The lower front of a small robot needs a cover that is also its toothy mouth, and that comes off by hand whenever the battery is changed. Taking mid-width and the body's underside as datum, the body's front is 94 mm wide with bottom corners of 4.5 mm radius, its cavity is 84 mm wide and starts 6 mm up, and the upper cover begins at 52.2 mm; the battery lies 1.75 mm behind the front plane, and a 5 mm signal lamp, 28.7 mm left and 28 mm up with its tip 17.8 mm back, must be seen from the front. Two strips of self-adhesive aluminium foil tape, 19 mm wide and 48 mm long, hold it to the body: each is folded round a side edge, with 6 mm on the cover's face and the rest on the side, and peels back by hand. Expect only fingers on its edges, indoors at up to 50 °C; a single piece is wanted.

A mouth cut right through the plate does two jobs: it draws the face and lets the lamp show. At the lamp's place the opening runs from about 26.6 to 34.7 mm up, so the lamp's centre at 28 mm is in view.

The plate is 94 × 52 × 2.5 mm and stops 0.2 mm short of the upper cover. Its back is flat and carries no hooks, as the tapes alone hold it; once they are peeled back it lifts straight off the body, and it clears the battery behind it. The zigzag leaves 16.5 mm of plate below, 16 mm above and at least 9 mm at the sides, which keeps a closed frame round the teeth and leaves room for the tapes' 6 mm laps.

The teeth are the weak spots, as fingers catch on them. The plate is therefore filament-printed flat and solid right through, so that each tooth consists of full layers in its own plane. ABS stands the 50 °C. The outer front edges are broken by 0.4 mm.

CAD program (FreeCAD, mm):

```python
"""Mouth plate."""

import FreeCAD as App
import Part
from FreeCAD import Vector

CASE_W = 94
CASE_R = 4.5
EDGE_BREAK = 0.4
PLATE_T = 2.5
MOUTH_PLATE_H = 52
UPPER_LIP = [(-38, 31.5), (-31.5, 36), (-21, 31), (-16, 36), (-13.5, 28), (-5, 36), (-1.5, 32.5), (5, 36), (11.5, 30), (15.5, 34), (23, 27), (32, 36)]
LOWER_LIP = [(34.5, 27), (31, 20), (29.5, 24), (22.5, 17.5), (16, 23), (9.5, 17.5), (5, 26), (-4.5, 17.5), (-4.5, 26), (-15.5, 21), (-21, 24), (-25.5, 16.5),
             (-31, 22), (-28.5, 24.5), (-28.5, 26.5)]

plate = Part.makeBox(CASE_W, MOUTH_PLATE_H, PLATE_T, Vector(-CASE_W / 2, 0, 0))
low_corners = [e for e in plate.Edges
               if e.CenterOfMass.y < 0.01 and abs(e.CenterOfMass.z - PLATE_T / 2) < 0.01]
plate = plate.makeFillet(CASE_R, low_corners)
top_edges = [e for e in plate.Edges if e.CenterOfMass.z > PLATE_T - 0.01]
plate = plate.makeChamfer(EDGE_BREAK, top_edges)

points = [Vector(x, y, 0) for x, y in reversed(UPPER_LIP + LOWER_LIP)]
mouth = Part.Face(Part.makePolygon(points + points[:1]))
plate = plate.cut(mouth.extrude(Vector(0, 0, PLATE_T)))

result = plate.removeSplitter()
Part.show(result)
```
